A sprung drive wheel's arm swings 7° up and down on a 9.96 mm pin, and this bracket holds the pin under a steel bridge whose flat underside lies 20 mm above the pin's axis. Measured from the pivot's middle, along the direction of travel first, the bridge has 5.5 mm screw holes at ±10 on the centreline and two pressed-in 3 mm dowels at 13.5 ahead, 8 left, and 13.5 behind, 8 right; the arm is 32 mm wide over its bush flanges, which are 18 mm across, and rises 11 mm above the axis; its bushes are bored 10 mm, and the wheel's axle is clamped in a seat across the arm's 30 mm, 0.1 mm wider than the axle. The wheel stands 44 mm to one side, so one side of the bracket takes up to 700 N, and the wheel must point straight within 0.2°; floors are mopped, and 2,000 brackets a year are needed.

The pin needs support on both sides of the arm, so the part is a U, laser-cut from 3.04 mm S235, bent and zinc-plated against mop water. A milled fork would be truer but wastes most of its block. Bends scatter, so the gap is 32.7 mm, which leaves the arm 0.7 mm of end play, and the 10 mm pin holes are reamed after bending, in the same jig as the dowel holes.

Those dowel holes aim the wheel: two round 3.07 mm holes would leave 0.07 mm of play over 31 mm between the dowels, which is 0.13°. But the pin has 0.04 mm of play too, which adds 0.06° over the U's 38.8 mm width and 0.07° over the 32 mm of the bushes, and the axle's 0.1 mm over its 30 mm seat would add 0.19°, so the wheel could point 0.45° off, 0.25° too much. So one dowel hole is 3.02 mm, measured after plating, and the other is a slot of that width along the line between the dowels, milled in the same jig: their share is 0.04°. The slot is 0.5 mm longer than wide, which leaves room for scatter in the dowels' spacing. The arm's designer is asked to have the axle pushed against one side of its seat, along the whole 30 mm, while it is clamped: a fork with 1.5 mm fingers presses on the 2 mm of bare axle at either side of the arm. That takes out the axle's 0.19°, and the sum is 0.04 + 0.06 + 0.07 = 0.17°. Until the arm is clamped that way, the wheel can still point 0.36° off, 0.16° too much. At 700 N the pin presses on its hole with 700 / (10 × 3.04) = 23 MPa.

The U is 36 mm long at the bridge, where it must resist the wheel's sideways offset, and its cheeks taper to rounded ends 11 mm below the axis. Two M5 clinch nuts sit under the web, so the screws go in from above.

The model, in CadQuery:

```python
"""Clevis. About the pivot: y runs back, against travel, and z up. RIGHT, +x, is as seen from in front of the robot, so it is the brief's left."""

import math

import cadquery as cq

PLATE = 3.04
BEND_R = 4
CLINCH_HOLE = {3: 4.2, 4: 5.4, 5: 6.4}
DOWEL_SLIP, DOWEL_SLOT = 3.02, 0.5  # the width of hole and slot after plating, and how much longer the slot is
TYRE_D = 140
AXLE_Z = TYRE_D / 2
ARM_W = 30
PIN_D = 10
BUSH_FLANGE = 1
CLEVIS_GAP, CLEVIS_L = ARM_W + 2 * BUSH_FLANGE + 0.7, 36
CLEVIS_HALF = CLEVIS_GAP / 2 + PLATE
CASTOR_H = 90
CLEVIS_HOLES, CLEVIS_DOWELS = [(0, -10), (0, 10)], [(8, -13.5), (-8, 13.5)]  # the dowels aim the bracket within 0.04 degrees; the pin's play comes on top

top = CASTOR_H - AXLE_Z

# Bent sheet: the outside of the U less its inside
inside = (
    cq.Workplane("XY", origin=(0, 0, -12))
    .box(CLEVIS_GAP, CLEVIS_L, top - PLATE + 12, centered=(True, True, False))
    .edges("|Y and >Z")
    .fillet(BEND_R)
)
clevis = (
    cq.Workplane("XY", origin=(0, 0, -12))
    .box(2 * CLEVIS_HALF, CLEVIS_L, top + 12, centered=(True, True, False))
    .edges("|Y and >Z")
    .fillet(BEND_R + PLATE)
    .cut(inside)
)

# The outline of the cheeks, seen from the side
outline = (
    cq.Workplane("YZ")
    .polyline([
        (CLEVIS_L / 2, top + 1),
        (-CLEVIS_L / 2, top + 1),
        (-CLEVIS_L / 2, 3),
        (-6, -11),
        (6, -11),
        (CLEVIS_L / 2, 3),
    ])
    .close()
    .extrude(ARM_W, both=True)
    .edges("|X and <Z")
    .fillet(6)
)
clevis = clevis.intersect(outline)

pin = cq.Workplane("YZ").circle(PIN_D / 2).extrude(ARM_W, both=True)
clevis = clevis.cut(pin)

slot_angle = math.degrees(math.atan2(CLEVIS_DOWELS[1][1], CLEVIS_DOWELS[1][0]))  # the slot points at the other dowel
clevis = (
    clevis
    .copyWorkplane(cq.Workplane("XY", origin=(0, 0, top)))
    .pushPoints(CLEVIS_HOLES)
    .circle(CLINCH_HOLE[5] / 2)
    .cutBlind(-PLATE)
    .copyWorkplane(cq.Workplane("XY", origin=(0, 0, top)))
    .pushPoints(CLEVIS_DOWELS[:1])
    .circle(DOWEL_SLIP / 2)
    .cutBlind(-PLATE)
    .copyWorkplane(cq.Workplane("XY", origin=(0, 0, top)))
    .pushPoints(CLEVIS_DOWELS[1:])
    .slot2D(DOWEL_SLOT + DOWEL_SLIP, DOWEL_SLIP, slot_angle)
    .cutBlind(-PLATE)
)

result = clevis
```
